What keeps a slewing pinion from climbing off its upright shaft? The pinion sits on a shoulder below and is keyed, but nothing holds it from above.

- Pinion: bore 70. Its top end has a recess 98 across and 10 deep.
- Shaft: ends 2 below the recess's floor, with two M10 threads 36 apart, either side of the axis, 22 deep.
- A rotating deck passes 5 above the pinion's top, and all of that gap must stay free.
- Lift: about 4 kN, from friction at the teeth.
- Open-gear grease all round.
- 10 a year.

The gap to the deck must stay free, so everything has to sink into the recess. A disc 10 thick fills it flush, and countersunk M10 screws leave no heads standing.

At 95 across it drops in with 1.5 all round and bears on the pinion in a band 12.5 wide outside the bore. Because the shaft ends 2 lower, the screws clamp the pinion and not the shaft's end. Screws 30 long then reach 18 into the threads.

The lift is 2 kN a screw, about 34 N/mm² in an M10. C45 gives the heads a firm seat. The disc is laser cut, then drilled and countersunk; its edge touches nothing, so it needs no turning.

CAD program (CadQuery, mm):

```python
"""End plate."""

import cadquery as cq

END_PLATE_D = 95
END_PLATE_T = 10
END_SCREWS = 36
THREAD = {4: (0.7, 4.5), 5: (0.8, 5.5), 6: (1, 6.6), 8: (1.25, 9), 10: (1.5, 11), 12: (1.75, 13.5), 16: (2, 17.5), 20: (2.5, 22), 24: (3, 26), 30: (3.5, 33)}
SUNK_HEAD = 2.24  # ISO 10642: head across, in diameters

plate = (
    cq.Workplane("XY")
    .circle(END_PLATE_D / 2)
    .extrude(END_PLATE_T)
    .faces(">Z")
    .workplane(origin=(0, 0, END_PLATE_T))
    .pushPoints([(0, -END_SCREWS / 2), (0, END_SCREWS / 2)])
    .cskHole(THREAD[10][1], SUNK_HEAD * 10, 90)
)

result = plate
```
